Turning a handwheel sets the pelvis width of a gait trainer. On the patient's left, this nut turns the screw's rotation into the carriage's travel.

1. Screw: stainless, Tr16x4, right-hand.
2. Carriage plate: 15 mm thick, with a 24 mm bore. The nut comes from the inboard side. Two M5 × 25 button screws come through the plate from outboard, 17 mm either side of the axis.
3. At the widest setting the plate's outboard face comes level with the end of a bush on the screw, 22 mm across. The nut must not stand out past that face, and it may serve as the stop.
4. A fixed plate lies 28 mm from the screw's axis.
5. Load: 250 N along the screw when a patient pushes sideways. Travel is 88 mm, by hand, a few times a day, indoors.
6. The nut must start easily on the screw at assembly.
7. 100 a year.

Stainless on stainless would gall, so the nut is phosphor bronze, turned and threaded in one chucking to keep thread, body and flange true to each other.

The 15 mm body fills the plate's bore and ends flush with its face, where it can meet the bush as the end stop. The flange is 10 mm thick, which is what the M5 × 25 screws have left after the plate. At 46 mm across it leaves 3.5 mm of metal outside the M5 threads and stays 5 mm clear of the fixed plate.

Thread length is 25 mm in all. Counting five full turns, the bearing area is 5 × π × 14 × 2 = 440 mm², so 250 N gives 0.6 MPa. Both mouths are countersunk to 17.5 mm, past the thread's root, so no thin first thread is left to catch the screw.

The part in build123d (millimetres):

```python
"""Left width nut. z = 0 is the flange's seat; the body points outboard."""

import math
from build123d import *

PLATE = 15
WIDTH_D = 16
WIDTH_LEAD = 4
THREAD_FLANK = 15
THREAD_PLAY = 0.05
NUT_D, NUT_FLANGE_D, NUT_FLANGE, NUT_SCREW, NUT_MOUTH = 24, 46, 10, 17, 17.5  # both mouths are countersunk past the thread's root
LEAD_IN = 0.5
UP, DOWN = (Align.CENTER, Align.CENTER, Align.MIN), (Align.CENTER, Align.CENTER, Align.MAX)
Z = Vector(0, 0, 1)


def spots(way, *points):
    """Places on a face, each with its z pointing out of the work."""
    return [Location(Plane(point, z_dir=way)) for point in points]


def boss(at, d, start, end, mode=Mode.ADD):
    with Locations((*at, start)):
        Cylinder(d / 2, end - start, align=UP, mode=mode)


def lands(start, *steps, edge=LEAD_IN, mode=Mode.ADD):
    """A round body along z from start, in steps of (diameter, end); outer corners are chamfered."""
    points, radii = [(0, start)], [0, *(d / 2 for d, _ in steps), 0]
    for k, (d, end) in enumerate(steps, 1):
        r = d / 2
        first, last = (min(edge, r - other, (end - start) / 3) if r - other > 0.3 else 0 for other in (radii[k - 1], radii[k + 1]))
        points += [(r - first, start), (r, start + first), (r, end - last), (r - last, end)]
        start = end
    points = [*dict.fromkeys(points), (0, start)]
    revolve(Face(Wire.make_polygon([(r, 0, z) for r, z in points])), Axis.Z, mode=mode)


def drill(places, d, depth):
    with Locations(*places):
        Cylinder(d / 2, depth, align=DOWN, mode=Mode.SUBTRACT)


def countersink(places, d, wide):
    with Locations(*places):
        Cone(d / 2, wide / 2, (wide - d) / 2, align=DOWN, mode=Mode.SUBTRACT)


WIDTH_BORE, WIDTH_CREST = WIDTH_D - WIDTH_LEAD + 0.1, WIDTH_D + 0.5  # in the nuts


def trapezoid_thread(start, end, root, mouth, edge=0):
    """Cuts a right-hand Tr groove from its root's diameter to that of its mouth; on +x it lies at start and at each lead from there. edge breaks the screw's crests."""
    pitch_r, lean = WIDTH_D / 2 - WIDTH_LEAD / 4, math.copysign(math.tan(math.radians(THREAD_FLANK)), mouth - root)
    flank = [(r, WIDTH_LEAD / 4 + THREAD_PLAY + (r - pitch_r) * lean) for r in (root / 2, WIDTH_D / 2 - edge / (1 - lean) if edge else mouth / 2)]
    if edge:
        flank.append((mouth / 2, flank[1][1] + mouth / 2 - flank[1][0]))
    section = Face(Wire.make_polygon([(r, 0, -half) for r, half in flank] + [(r, 0, half) for r, half in reversed(flank)]))
    turn = Solid.sweep(section, Wire([Edge.make_helix(WIDTH_LEAD, WIDTH_LEAD, pitch_r)]), is_frenet=True)
    add([turn.moved(Pos(0, 0, z)) for z in range(start, end, WIDTH_LEAD)], mode=Mode.SUBTRACT)


with BuildPart() as part:
    lands(-NUT_FLANGE, (NUT_FLANGE_D, 0), (NUT_D - 0.04, PLATE))
    boss((0, 0), WIDTH_BORE, -NUT_FLANGE, PLATE, Mode.SUBTRACT)
    countersink(spots(Z, (0, 0, PLATE)) + spots(-Z, (0, 0, -NUT_FLANGE)), WIDTH_BORE, NUT_MOUTH)
    trapezoid_thread(-4 * WIDTH_LEAD, PLATE + WIDTH_LEAD, WIDTH_CREST, WIDTH_BORE - 0.6)
    drill(spots(Z, (-NUT_SCREW, 0, 0), (NUT_SCREW, 0, 0)), 5, NUT_FLANGE)

result = part.part
```
